Design the body of a guided air cylinder, 4,000 a year. Sizes are in mm from front face, underside and mid-width.

Piston axis: 24 up. Wear ring and seal (25.5 free, 25 bore) work from 22.4 to 53.5 deep at 10 bar. End caps fill 4.2 to 19.5 and 60.5 to 67.3, with 26 seats, O-rings 26.6 unsqueezed and 27 x 1.2 retaining rings outside.

Guide bushes, 68 apart and 19 up, are 22 x 16, flush in front, and 20 x 25, ending at 58. The front pair carries 225 N. Guide rods, 16 in diameter, run right through the body and stand 13 out of its rear face when retracted.

Brackets: M5 from above or M6 from below, 35 across, 26 and 46 deep, 9 sleeves below; left side M5 at those depths, 4.5 and 39.5 up, 7 sleeves midway; rear M5 at 64 x 34, 7 sleeves 36 apart, centred 22 up.

G1/8 ports: top and right, 15 and 61.5 deep. Two T-slot switches on top.

At 4,000 a year an extrusion die pays, and it gives the outline and both switch slots in one profile. Aluminium 6063-T6 extrudes well and lets the switches sense a magnet through the wall, 2.6 mm at the honed bore.

The underside and left side are milled first, then all three bores are cut from them in one clamping, which holds the 68 mm pitch. The guide bores step down from the front, so the inner bushes stop on a shoulder at 58 mm.

Each end of the cylinder steps from 27 to 26 to 25 mm through 30 degree cones. The cap's O-ring passes the ring groove untouched, and the piston seal passes the air opening.

A 4 mm drilling joins each side port to its top port and chamber. The front one runs 2 mm above the bush seat. One bracket hole serves both ways: 5.1 mm passes an M5 screw from above and is tapped M6 from below. Between ring groove and slot, 0.9 mm of wall remains.

The part in CadQuery (millimetres):

```python
"""Body. The front face lies on z = 0 and depth runs along -z; y is up from the underside, and x = 0 is mid-width."""

import math
import cadquery as cq

BORE = 25
PISTON_HEIGHT = 24
GUIDE_PITCH = 68
GUIDE_HEIGHT = 19
M5 = {"d": 5, "pitch": 0.8, "core": 4.2, "mouth": 6.2}
M6 = {"d": 6, "pitch": 1, "core": 5.1, "mouth": 6.6}
G1_8 = {"d": 9.728, "pitch": 0.907, "core": 8.8, "mouth": 10.4}  # ISO 228 G1/8
DRILL_POINT = 140
EDGE_BREAK = 0.3
LEAD_ANGLE = 30  # lead-in for seals, and the cones of the caps
BODY_W, BODY_H, BODY_L = 95, 44, 71
BODY_CHAMFER = 1
SLOT_PITCH = 10
SLOT_MOUTH, SLOT_W, SLOT_DEPTH = 5.4, 6.5, 5  # slot 8 for T-slot proximity switches
SLOT_LIP, SLOT_UNDERCUT, SLOT_R = 1, 0.6, 0.4
MARK_W, MARK_DEPTH = 0.8, 0.3  # the die's witness line in the floor of one slot
MOUTH_D = 27  # holds the circlip groove, and lets a cap's O-ring (26.6) by untouched
FRONT_RING_DEPTH, REAR_RING_DEPTH = 3, 2.5
MOUTH_PAST_RING = 1  # from the circlip's inner face to the cone
CAP_SEAT_D = 26  # the air ways open here, where the piston seal (25.5) passes clear of them
FRONT_SEAT_DEPTH, REAR_SEAT_DEPTH = 19.5, 14  # 1 past the air ways
GUIDE_CLEAR_D = 18  # round the rod at the rear face
GUIDE_SPAN = 58  # depth of the inner bush's shoulder
MOUNT_PITCH = 35
MOUNT_DEPTHS = (26, 46)
MOUNT_CBORE_D, MOUNT_CBORE_DEPTH = 9, 5.7  # for ISO 4762 M5 heads
MOUNT_THREAD = 14  # M6 from the underside
SIDE_PITCH = 35
SIDE_THREAD, SIDE_DRILL = 10, 12.5
REAR_PITCH_X, REAR_PITCH_H = 64, 34  # 2 of wall to the rear ports and their air way
REAR_THREAD, REAR_DRILL = 13, 14.5  # 2 d of full thread between the countersink and the tap's lead
REAR_SLEEVE_PITCH = 36
LARGE_SLEEVE = {"d": 9, "bore": 6.4, "length": 4, "seat": 2.1}  # centring sleeve 9 h7 in a seat 9 H7
SMALL_SLEEVE = {"d": 7, "bore": 5.3, "length": 3, "seat": 1.6}  # centring sleeve 7 h7 in a seat 7 H7
SLEEVE_PILOT_D = 6  # the drill whose point shows in the floor of a small seat
PORT_X = 22.5
PORT_DEPTHS = (15, 61.5)
TOP_PORT_THREAD, TOP_PORT_DRILL = 11, 12.5  # tapped 3 past the end of a flush plug
SIDE_PORT_HEIGHTS = (35.5, 34)  # the front one clears the guide bush, the rear air way passes under an M5 hole
SIDE_PORT_THREAD, SIDE_PORT_DRILL = 9.5, 11  # for fittings with 6 of thread
AIR_D, AIR_REACH = 4, 43  # cross drilling over the guide bore
AIR_SHIFT, AIR_DROP = 1.5, 1.5  # off the side port's axis: toward the piston, clear of the cap's O-ring, and down
GUIDE_D = 16
FRONT_BUSH = (GUIDE_D, 22, 16)
INNER_BUSH = (GUIDE_D, 20, 25)
RING_T = 1.2
RING_GROOVE_D, RING_GROOVE_W = 28.4, 1.3  # groove to DIN 472
MID_HEIGHT = BODY_H / 2
LEAD_SLOPE = math.tan(math.radians(LEAD_ANGLE))
FRONT_MOUTH_DEPTH, REAR_MOUTH_DEPTH = (depth + RING_T + MOUTH_PAST_RING for depth in (FRONT_RING_DEPTH, REAR_RING_DEPTH))
AIR_DEPTHS = (PORT_DEPTHS[0] + AIR_SHIFT, PORT_DEPTHS[1] - AIR_SHIFT)
SIDES = (-1, 1)
FRONT = cq.Plane((0, 0, 0), (1, 0, 0), (0, 0, 1))
REAR = cq.Plane((0, 0, -BODY_L), (-1, 0, 0), (0, 0, -1))
TOP = cq.Plane((0, BODY_H, 0), (1, 0, 0), (0, 1, 0))
UNDERSIDE = cq.Plane((0, 0, 0), (-1, 0, 0), (0, -1, 0))
MOUNT_SIDE = cq.Plane((-BODY_W / 2, 0, 0), (0, 0, 1), (-1, 0, 0))
PORT_SIDE = cq.Plane((BODY_W / 2, 0, 0), (0, 0, -1), (1, 0, 0))
PISTON_AXIS = (0, PISTON_HEIGHT)
GUIDE_AXES = [(side * GUIDE_PITCH / 2, GUIDE_HEIGHT) for side in SIDES]
MOUNT_HOLES = [(side * MOUNT_PITCH / 2, depth) for side in SIDES for depth in MOUNT_DEPTHS]
SIDE_HOLES = [(-depth, MID_HEIGHT + side * SIDE_PITCH / 2) for depth in MOUNT_DEPTHS for side in SIDES]
SIDE_SEATS = [(-depth, MID_HEIGHT) for depth in MOUNT_DEPTHS]
REAR_HOLES = [(across * REAR_PITCH_X / 2, MID_HEIGHT + up * REAR_PITCH_H / 2) for across in SIDES for up in SIDES]
REAR_SEATS = [(side * REAR_SLEEVE_PITCH / 2, MID_HEIGHT) for side in SIDES]
TOP_PORTS = [(PORT_X, depth) for depth in PORT_DEPTHS]
SIDE_PORTS = list(zip(PORT_DEPTHS, SIDE_PORT_HEIGHTS))
AIR_WAYS = [(depth, height - AIR_DROP) for depth, height in zip(AIR_DEPTHS, SIDE_PORT_HEIGHTS)]


def point_length(d):
    return d / 2 / math.tan(math.radians(DRILL_POINT / 2))


def holes(face, places, profile):
    """Round holes to cut from a face. The profile gives (diameter, depth) from the mouth to the axis."""
    points = [(0, 0)] + [(d / 2, -depth) for d, depth in profile]
    tool = cq.Workplane("XZ").polyline(points).close().revolve().val()
    return cq.Workplane(face).pushPoints(places).eachpoint(lambda place: tool.moved(place), True)


def drilled_hole(d, depth):
    return [(d, 0), (d, depth), (0, depth + point_length(d))]


def tapped_hole(size, thread_depth, drill_depth, point=0):
    return [
        (size["mouth"], 0),
        (size["d"], (size["mouth"] - size["d"]) / 2),
        (size["d"], thread_depth),
        (size["core"], thread_depth),
        (size["core"], drill_depth),
        (0, drill_depth + point),
    ]


def small_sleeve_seat():
    d, seat = SMALL_SLEEVE["d"], SMALL_SLEEVE["seat"]
    return [(d, 0), (d, seat), (SLEEVE_PILOT_D, seat), (0, seat + point_length(SLEEVE_PILOT_D))]


def cap_seat(ring_depth, mouth_depth, seat_depth):
    """An end of the bore, in two steps. The first cone stops the cap and leads its O-ring in, the second leads the piston seal in."""
    seat_end = seat_depth + (CAP_SEAT_D - BORE) / 2 / LEAD_SLOPE
    return [
        (MOUTH_D + 2 * EDGE_BREAK, 0),
        (MOUTH_D, EDGE_BREAK),
        (MOUTH_D, ring_depth),
        (RING_GROOVE_D, ring_depth),
        (RING_GROOVE_D, ring_depth + RING_GROOVE_W),
        (MOUTH_D, ring_depth + RING_GROOVE_W),
        (MOUTH_D, mouth_depth),
        (CAP_SEAT_D, mouth_depth + (MOUTH_D - CAP_SEAT_D) / 2 / LEAD_SLOPE),
        (CAP_SEAT_D, seat_depth),
        (BORE, seat_end),
        (0, seat_end),
    ]


def sensor_slots():
    """Both slots, drawn on past the top face so that their lips are rounded."""
    floor, lip = BODY_H - SLOT_DEPTH, BODY_H - SLOT_LIP
    flank = [(SLOT_W / 2, floor), (SLOT_W / 2, lip - SLOT_UNDERCUT), (SLOT_MOUTH / 2, lip), (SLOT_MOUTH / 2, BODY_H), (SLOT_W / 2 + SLOT_LIP, BODY_H),
             (SLOT_W / 2 + SLOT_LIP, BODY_H + SLOT_LIP)]
    slot = (
        cq.Workplane("XY")
        .polyline(flank + [(-x, height) for x, height in reversed(flank)])
        .close()
        .extrude(-BODY_L)
        .edges("|Z")
        .fillet(SLOT_R)
    )
    mark = (
        cq.Workplane("XY", origin=(-SLOT_PITCH / 2, floor, 0))
        .polyline([(-MARK_W / 2, 0), (0, -MARK_DEPTH), (MARK_W / 2, 0)])
        .close()
        .extrude(-BODY_L)
    )
    left, right = (slot.translate((side * SLOT_PITCH / 2, 0, 0)) for side in SIDES)
    return left.union(mark).union(right)


body = (
    cq.Workplane("XY")
    .center(0, MID_HEIGHT)
    .rect(BODY_W, BODY_H)
    .extrude(-BODY_L)
    .edges("|Z")
    .chamfer(BODY_CHAMFER)
    .faces("|Z")
    .edges()
    .chamfer(EDGE_BREAK)
    .cut(sensor_slots())
)

# cylinder bore
body = (
    body.cut(holes(FRONT, [PISTON_AXIS], [(BORE, 0), (BORE, BODY_L), (0, BODY_L)]))
    .cut(holes(FRONT, [PISTON_AXIS], cap_seat(FRONT_RING_DEPTH, FRONT_MOUTH_DEPTH, FRONT_SEAT_DEPTH)))
    .cut(holes(REAR, [PISTON_AXIS], cap_seat(REAR_RING_DEPTH, REAR_MOUTH_DEPTH, REAR_SEAT_DEPTH)))
)

# guide bores, stepped so that each bush has a shoulder
guide_bore = [
    (FRONT_BUSH[1] + 2 * EDGE_BREAK, 0),
    (FRONT_BUSH[1], EDGE_BREAK),
    (FRONT_BUSH[1], FRONT_BUSH[2]),
    (INNER_BUSH[1] + 2 * EDGE_BREAK, FRONT_BUSH[2]),
    (INNER_BUSH[1], FRONT_BUSH[2] + EDGE_BREAK),
    (INNER_BUSH[1], GUIDE_SPAN),
    (GUIDE_CLEAR_D, GUIDE_SPAN),
    (GUIDE_CLEAR_D, BODY_L),
    (0, BODY_L),
]
body = body.cut(holes(FRONT, GUIDE_AXES, guide_bore))

# mounting from above or below
mount_from_top = [
    (MOUNT_CBORE_D, 0),
    (MOUNT_CBORE_D, MOUNT_CBORE_DEPTH),
    (M5["mouth"], MOUNT_CBORE_DEPTH),
    (M6["core"], MOUNT_CBORE_DEPTH + (M5["mouth"] - M6["core"]) / 2),
    (M6["core"], BODY_H),
    (0, BODY_H),
]
mount_from_below = [
    (LARGE_SLEEVE["d"] + 2 * EDGE_BREAK, 0),
    (LARGE_SLEEVE["d"], EDGE_BREAK),
    (LARGE_SLEEVE["d"], LARGE_SLEEVE["seat"]),
    (M6["d"], LARGE_SLEEVE["seat"]),
    (M6["d"], MOUNT_THREAD),
    (0, MOUNT_THREAD),
]
body = body.cut(holes(TOP, MOUNT_HOLES, mount_from_top)).cut(holes(UNDERSIDE, MOUNT_HOLES, mount_from_below))

# mounting by the side or the rear
body = (
    body.cut(holes(MOUNT_SIDE, SIDE_HOLES, tapped_hole(M5, SIDE_THREAD, SIDE_DRILL, point_length(M5["core"]))))
    .cut(holes(MOUNT_SIDE, SIDE_SEATS, small_sleeve_seat()))
    .cut(holes(REAR, REAR_HOLES, tapped_hole(M5, REAR_THREAD, REAR_DRILL, point_length(M5["core"]))))
    .cut(holes(REAR, REAR_SEATS, small_sleeve_seat()))
)

# two G1/8 ports to each chamber, and the drilling that joins them to the bore
body = (
    body.cut(holes(TOP, TOP_PORTS, tapped_hole(G1_8, TOP_PORT_THREAD, TOP_PORT_DRILL)))
    .cut(holes(PORT_SIDE, SIDE_PORTS, tapped_hole(G1_8, SIDE_PORT_THREAD, SIDE_PORT_DRILL)))
    .cut(holes(PORT_SIDE, AIR_WAYS, drilled_hole(AIR_D, AIR_REACH)))
)

result = body
```
